Two small brushes sweep scraps toward a toy vacuum's inlet; this part holds the bristles of one. Heights are from the floor.
- Spindle, pointing down: two sprung prongs, 5.3 mm over their round backs and 3 mm wide, ending at z 3.7. Barbs of 6.1 mm at z 4.6 to 4.8 slope back to 5.3 mm at z 5.2. A 7.3 mm collar at z 11 stops the part.
- A child pushes it on and pulls it off with about 15 N, and it must not go on upside down.
- Bristles: nylon tufts, 2.4 mm across and 39 mm long, stapled in. Their tips must brush the floor at least 40 mm from the axis.
- Room: a recess of 19 mm radius with its roof at z 12.3. Stay 2 mm off the floor.
- Torque 3 mN m, at 150 rpm.
- 200,000 a year.

Tuft holes settle how this is made. They point outward and dip by 9 degrees, so that 39 mm tufts, rooted 6 mm from the axis at z 5.7, meet the floor about 42 mm out. Moulding five such holes would take five side cores. I mould the hub plain in PP and drill it in a jig before tufting.

The hub is a shallow cup, 24 mm across, from z 2.5 to 9.5, with 1.5 mm walls and a middle boss up to the collar at z 11. A pad round each hole gives the staple solid plastic without making the whole cup thick.

The socket is 3.2 mm wide, so the prongs' flats drive it. It is flared above and closed below, so it goes on one way only. Two windows in the underside have roofs at 45 degrees. The barbs catch there, and a firm pull cams them inward again. The windows are open to the underside, so they come out in the mould's straight pull.

CAD program (CadQuery, mm):

```python
"""Brush hub. Its socket is flared above and closed below, so it goes on one way only."""

import cadquery as cq

WALL = 1.5
DRAFT = 1
TUFTS = 5
TUFT_D = 2.4
TUFT_DIP = 9
TUFT_ROOT = 6
TUFT_Z = 5.7
BRUSH_HUB_R = 12
BRUSH_HUB_Z = (2.5, 11)
SPINDLE_D = 5.3
SPINDLE_FOOT = 3.7
PRONG_W = 3
PRONG_CATCH = 5.2


def turned(points):
    """Revolves a section of (radius, z) about the upright axis."""
    return cq.Workplane("XZ").polyline(points).close().revolve(360, (0, 0, 0), (0, 1, 0))


def hub_socket():
    """The spindle's socket, with its flared mouth."""
    r, w = SPINDLE_D / 2 + 0.05, PRONG_W / 2 + 0.1
    foot = cq.Workplane("XY", origin=(0, 0, SPINDLE_FOOT - 0.2))
    socket = foot.circle(r).extrude(high).intersect(foot.rect(2 * w, 2 * SPINDLE_D).extrude(high))
    flare = turned([(0, high - 0.8), (r, high - 0.8), (r + 0.8, high), (0, high)]).intersect(
        cq.Workplane("XZ")
        .polyline([(-w, high - 0.8), (w, high - 0.8), (w + 0.8, high), (-w - 0.8, high)])
        .close()
        .extrude(SPINDLE_D, both=True)
    )
    return socket, flare


def barb_windows():
    """Two narrow windows in a brush hub's underside, whose roofs catch the spindle's barbs."""
    r = SPINDLE_D / 2 + 0.05
    ring = turned([(r, low), (r + 1.2, low), (r + 1.15, PRONG_CATCH - 1.15), (r, PRONG_CATCH)])
    return ring.intersect(
        cq.Workplane("XY", origin=(0, 0, low))
        .rect(PRONG_W + 0.4, 2 * BRUSH_HUB_R)
        .extrude(PRONG_CATCH - low, taper=DRAFT)
    )


drilled = True

(low, high), r = BRUSH_HUB_Z, BRUSH_HUB_R
hub = turned([(0, low), (r - 0.2, low), (r, high - 1.5), (r - WALL, high - 1.5), (r - WALL - 0.15, low + WALL), (4.7, low + WALL), (4.4, high), (0, high)])
hub = hub.faces("<Z").edges("%CIRCLE").fillet(1)

block = (
    cq.Workplane("XY", origin=(7, 0, low + WALL))
    .rect(8, 4)
    .extrude(TUFT_Z + 2.1 - low - WALL, taper=DRAFT)
)
for k in range(TUFTS):
    hub = hub.union(block.rotate((0, 0, 0), (0, 0, 1), 360 * k / TUFTS))

socket, flare = hub_socket()
hub = hub.cut(socket).cut(flare).cut(barb_windows())

if drilled:
    # A tuft's root in its hub; the hole runs along the bristles.
    hole = (
        turned([(0, -0.7), (TUFT_D / 2, 0), (TUFT_D / 2, r), (0, r)])
        .rotate((0, 0, 0), (0, 1, 0), 90 + TUFT_DIP)
        .translate((TUFT_ROOT, 0, TUFT_Z))
    )
    for k in range(TUFTS):
        hub = hub.cut(hole.rotate((0, 0, 0), (0, 0, 1), 360 * k / TUFTS))

result = hub
```
